- Function: the stationary plate of a small holding brake. Springs press a friction disc against it with 137 N.
- Datum: its face toward the disc, and the shaft axis.
- The disc bears between 16.5 and 19 mm radius and puts up to 0.78 N m into the plate.
- Support: three 6 mm posts on a 22.3 mm radius at 0, 120 and 240 degrees. An M3 screw goes through the plate into each.
- Between them, at 60, 180 and 300 degrees on the same radius, lie the brake's mounting screws, with 5.5 mm heads. They must come out with the plate in place.
- A splined hub, 23.6 mm across, turns inside it.
- The housing's bore is 51.5 mm there, and its rear boss begins 4 mm behind the datum face.
- Dry, indoors in a closed housing; 20,000 a year.

This is a flat ring that has to be true on one face, so I stamp it from S235 and grind it. Both faces are ground to 2.5 mm, and 5 µm of zinc keeps off rust.

The outside is 50.8 mm, which clears the housing by 0.3 mm a side. The 26 mm bore clears the hub by 1.2 mm. Three notches, 6.2 mm wide, let the mounting screws' heads pass. They end at 19.2 mm radius, just outside the disc's bearing ring, so the full friction face remains.

The weakest section lies at a notch, 6.2 mm wide and 2.5 mm thick. Taking a third of the spring force on a straight beam of 38.6 mm between posts gives 46 x 38.6 / 8 = 222 N mm, or about 34 MPa.

The 3.4 mm screw holes are drilled in a jig. Torque puts only 12 N on each post, which the clamped joints carry by friction.

The part in CadQuery (millimetres):

```python
"""Brake fixed plate."""

import math
import cadquery as cq

CLEAR = {3: 3.4}
BRAKE_OD = 50.8
BRAKE_CIRCLE = 22.3
FIXED_T = 2.5
FIXED_BORE = 26
SCREW_NOTCH = 6.2


def notched_ring(bore, width, thickness):
    """A brake plate, with round-ended notches of a width in its rim at the brake's screws."""
    notches = (
        cq.Workplane("XY")
        .polarArray(BRAKE_CIRCLE + width / 2, 60, 360, 3)
        .slot2D(2 * width, width)
        .extrude(thickness)
    )
    return (
        cq.Workplane("XY")
        .circle(BRAKE_OD / 2)
        .circle(bore / 2)
        .extrude(thickness)
        .cut(notches)
        .edges("|Z")
        .filter(
            lambda e: math.hypot(e.Center().x, e.Center().y) > BRAKE_OD / 2 - 0.01
            and abs(e.Center().y) > 0.01
        )
        .fillet(1.5)
    )


plate = (
    notched_ring(FIXED_BORE, SCREW_NOTCH, FIXED_T)
    .faces(">Z")
    .workplane(origin=(0, 0, 0))
    .polarArray(BRAKE_CIRCLE, 0, 360, 3)
    .hole(CLEAR[3])
)

result = plate
```
